Please design the end fixing for the cross tubes of a conveyor bed. The bed is a welded unit that slides in endways between two folded rails and is bolted to them from outside.

Everything is measured from the tube's axis. The tube is 40 mm square steel with a 2 mm wall, and meets the rail squarely. The rail is 3 mm thick, with two 11 mm holes for M10 bolts, 35 mm above and below the axis. At least 11 mm of bolt comes through to the bed's side. The rail's flat inner face is 138 mm high. Once the bed is in, spanners reach only the outside.

Each end carries about 100 N of weight, and 205 N along the rail when a tray jams. Two tubes make four ends a machine, 100 a year.

With spanners outside only, the bolts must find threads on the bed. I weld a plate across each tube end and tap it M10.

The plate is S235, 50 x 100 x 10 mm. Ten millimetres gives one diameter of thread, which the 11 mm of bolt fills. The height leaves 15 mm from each bolt's centre to the plate's end, and the plate stays well inside the rail's 138 mm flat. Between bolt centre and tube there is also 15 mm, which leaves room for the fillet weld. At 50 mm wide, the plate stands 5 mm past the tube on each side for the same reason.

The loads are small for two M10 bolts. Laser cutting gives outline and holes. The holes are cut at 8.5 mm for the tap; the model draws them at the thread's full 10 mm. A jig guides the tap, and the plate is coated with the bed, its threads plugged against the paint.

The model, in CadQuery:

```python
"""Bed end plate."""

import cadquery as cq

END_PLATE_T = 10
BED_BOLTS = 70

x0 = -25
x1 = 25
y0 = -50
y1 = 50
t = END_PLATE_T
d = 10
places = [(0, -BED_BOLTS / 2), (0, BED_BOLTS / 2)]
r = 3

result = (
    cq.Workplane("XY")
    .center((x0 + x1) / 2, (y0 + y1) / 2)
    .rect(x1 - x0, y1 - y0)
    .extrude(t)
    .edges("|Z")
    .fillet(r)
    .cut(cq.Workplane("XY").pushPoints(places).circle(d / 2).extrude(t))
)
```
